We need the carrying handle of a toy robot, styled as the band of its headphones. It arches over a helmet whose crown is 151 mm above the floor and 85 mm wide. The battery door, 50 mm wide, lies in the crown; it lifts 7.1 mm and then slides out to the rear under the handle.

Each end drops into an ear cup, mirrored about the middle of the head. The slot is 18.5 mm wide and its inner wall stands 48.8 mm from the middle. Between about 124 and 128 mm above the floor the ear cap's rim closes that slot at 52.3 mm from the middle. Below, a rib in the cap starts 52.4 mm from the middle, with its underside at 120.55 mm; it must hold the handle down.

A child's fingers go under the top. The handle must take 70 N straight up at its middle. The whole toy may be 180 mm high. We build 200,000 a year.

The pull splits into 35 N at each end, and the ends must drop in from above before the caps go on. Each leg therefore ends in a toe that points outward, 3 mm deep, which catches under the cap's rib. The leg is 3.2 mm thick where the cap closes over it and 4.4 mm above.

The top is 4.3 mm thick and 18 mm wide. As a beam with ends free to draw in, it sees 35 x 53 / 48 = 39 MPa, close to the yield of ABS. The slots' inner walls stop the legs from moving in, so the true stress is lower, but a pull test must confirm it.

The underside lies 13.5 mm over the crown. The lifted battery door needs only 7.1 mm, but a child's finger is about 10 mm thick and would not go under a handle set just clear of the door, at 7.5 mm. At 13.5 mm the finger has 3.5 mm to spare and the door 6.4 mm; a trial with children must confirm the grip. The top reaches 168.8 mm, within the 180 mm allowed. Injection-moulded ABS gives handle and toes in one piece. The mould parts round the band's middle, the sides fall away from there, and the long edges are rounded for the hand.

CAD program (CadQuery, mm):

```python
"""Headband."""

import math
import cadquery as cq

BAND_W, BAND_TOP, BAND_IN, BAND_OUT, BAND_LUG_Z = 18, 168.8, 48.9, 53.3, 120.5  # the top leaves room for a child's fingers over the crown


def across(y):
    """The plane of x and z at y."""
    return cq.Workplane("XZ", origin=(0, y, 0))


def outline(corners, plane, grow=0.0):
    """A closed wire through corners (u, v); a third number rounds a corner. grow moves every side outward."""
    if sum(a[0] * b[1] - b[0] * a[1] for a, b in zip(corners, [*corners[1:], corners[0]])) < 0:
        corners = corners[::-1]
    spots, arcs = [cq.Vector(*corner[:2]) for corner in corners], []
    for k, corner in enumerate(corners):
        back, on = (spots[k - 1] - spots[k]).normalized(), (spots[(k + 1) % len(spots)] - spots[k]).normalized()
        half, convex = back.getAngle(on) / 2, math.copysign(1, on.cross(back).z)
        inward = (back + on).normalized()
        spot = spots[k] - inward * (convex * grow / math.sin(half))
        if len(corner) == 2:
            arcs.append([spot])
        else:
            radius = max(corner[2] + convex * grow, 0.2)
            reach = radius / math.tan(half)
            arcs.append([spot + back * reach, spot + inward * (radius / math.sin(half) - radius), spot + on * reach])
    path = plane.moveTo(arcs[0][0].x, arcs[0][0].y)
    for k, arc in enumerate(arcs):
        if k > 0:
            path = path.lineTo(arc[0].x, arc[0].y)
        if len(arc) == 3:
            path = path.threePointArc(arc[1], arc[2])
    return path.close().val()


def symmetric(half):
    """The corners of one side, followed by their mirror images."""
    return [*half, *[(-corner[0], *corner[1:]) for corner in reversed(half)]]


outer = [(16, BAND_TOP, 70), (42, 157.8, 42), (BAND_OUT + 0.1, 140.5, 14), (BAND_OUT, 128.2)]
lug = [(52.1, 128.2), (52.1, BAND_LUG_Z), (54.4, BAND_LUG_Z), (54.4, BAND_LUG_Z - 3), (BAND_IN, BAND_LUG_Z - 3)]
inner = [(BAND_IN, 139.5, 14), (39.2, 153.8, 30), (26.4, 159.5, 2.5), (23.8, 161.1, 2.5), (12, BAND_TOP - 4.3, 55)]
corners, edge = symmetric([*outer, *lug, *inner]), BAND_W / 2
rounding = [(edge, -1), (edge - 0.4, -0.45), (edge - 1.2, -0.12)]
sections = [*rounding, (0, 0), *[(-y, grow) for y, grow in reversed(rounding)]]
band = cq.Solid.makeLoft([outline(corners, across(y), grow) for y, grow in sections], True)

result = cq.Workplane(obj=band)
```
